Two flat plates form the floor and roof of a drone's electrical bay, with their inner faces 60 mm apart. This part closes one long side of the bay against spray and keeps the plates at that distance.

Measure from the middle of the side. M5 bolts pass through both plates at -140, 0 and +140 mm on one line, and each clamps with about 2 kN. The plates' edge is 11 mm outboard of that line. Inboard, a contactor stands 13 mm from it.

Near each end a corner wall butts against the part's inboard face, with sealant between. The wall's end face is 10.15 mm inboard of the bolt line and covers the stretch from 149 to 158 mm from the middle. Tube clamps block the way from 174 mm outwards.

It lives in damp air and river spray. Quantity: 120 a year.

The part is a spacer and a wall at once, and a rectangular tube is both without any shaping. I use 60 x 20 mm aluminium tube with a 1.5 mm wall. Its height is the plates' spacing, and half its width puts the inboard face at 10 mm, which leaves 0.15 mm for sealant at the corner walls. The outer face stays 1 mm inside the plates' edge.

Sawn to 330 mm, it ends at 165 mm from the middle. That is 7 mm past the corner walls and 9 mm short of the clamps.

Three 5.5 mm holes go through both narrow faces for the bolts. The two side walls carry the clamping force: if 30 mm of length shares 2 kN, the stress is 2,000 / (2 x 1.5 x 30) = 22 MPa. 6063 is the usual alloy for such tube, and it is anodised against the damp.

The part in build123d (millimetres):

```python
"""Side rail."""

from build123d import *

DOWN = (0, 0, -1)
CLEAR = {3: 3.4, 4: 4.5, 5: 5.5, 6: 6.6, 8: 8.4}
CLAMP_H = 60
RAIL_W, RAIL_WALL = 20, 1.5
SIDE_RAIL_L = 330
SIDE_RAIL_BOLTS = (-140, 0, 140)
RAIL_PORT_D = 24
RAIL_PORT_Z = 7


def drill(d, depth, spots, way=DOWN):
    add([Solid.make_cylinder(d / 2, depth, Plane(spot, z_dir=way)) for spot in spots], mode=Mode.SUBTRACT)


length = SIDE_RAIL_L
bolts = SIDE_RAIL_BOLTS
ports = ()

with BuildPart() as part:
    with BuildSketch(Plane.YZ):
        Rectangle(RAIL_W, CLAMP_H)
        Rectangle(RAIL_W - 2 * RAIL_WALL, CLAMP_H - 2 * RAIL_WALL, mode=Mode.SUBTRACT)
    extrude(amount=length / 2, both=True)
    drill(CLEAR[5], CLAMP_H, [(x, 0, CLAMP_H / 2) for x in bolts])
    if ports:
        drill(RAIL_PORT_D, RAIL_W, [(x, -RAIL_W / 2, RAIL_PORT_Z) for x in ports], (0, 1, 0))

result = part.part
```
